- Two of these hold a small robot's upper plate 30 mm above its base.
- Lower end: stands over a 3.2 mm wide slot in a 1.5 mm plate. Upper end: carries a 1 mm plate, also over a 3.2 mm slot.
- An M3 x 6 screw comes through each plate along the post's axis.
- Load: the upper plate reaches 73 mm forward of the pair. A careless 5 N push on its front edge puts about 180 N mm of bending into each post.
- Pupils assemble it and must be able to keep it from turning while they drive the screws.
- 6,000 a year, for indoor use.

A hexagon gives pliers a grip, and bar of that section needs no milling. I take brass C360, 4.7 mm across flats, because it drills and taps cleanly. Each piece is sawn, then faced, drilled and tapped at both ends on the lathe to a length of 30 mm.

Even across its flats the post overlaps a 3.2 mm slot by 0.75 mm on each side. The screws enter 4.5 and 5 mm, so 7 mm of full thread in a 9 mm hole keeps them off the bottom. The middle of the post stays solid. A 3.4 mm countersink starts the screw and still leaves a bearing face.

The wall outside the thread is 0.85 mm at the flats. That section has a modulus of about 10 mm³, so the 180 N mm push gives 18 MPa.

The part in CadQuery (millimetres):

```python
"""Post. Hexagon spacer, tapped M3 at both ends."""

from math import cos, radians, tan
import cadquery as cq

POST_L = 30
POST_AF = 4.7
POST_THREAD, POST_TAP_DRILL = 3, 2.5
POST_THREAD_L, POST_HOLE_L, POST_SINK_D = 7, 9, 3.4

thread_r, drill_r, sink_r = POST_THREAD / 2, POST_TAP_DRILL / 2, POST_SINK_D / 2

hole = (
    cq.Workplane("XZ")
    .polyline([
        (0, 0), (sink_r, 0), (thread_r, sink_r - thread_r), (thread_r, POST_THREAD_L), (drill_r, POST_THREAD_L),
        (drill_r, POST_HOLE_L), (0, POST_HOLE_L + drill_r / tan(radians(59))),
    ])
    .close()
    .revolve(360, (0, 0, 0), (0, 1, 0))
)

post = (
    cq.Workplane("XY")
    .polygon(6, POST_AF / cos(radians(30)))
    .extrude(POST_L)
    .cut(hole)
    .cut(hole.mirror("XY", (0, 0, POST_L / 2)))
)

result = post
```
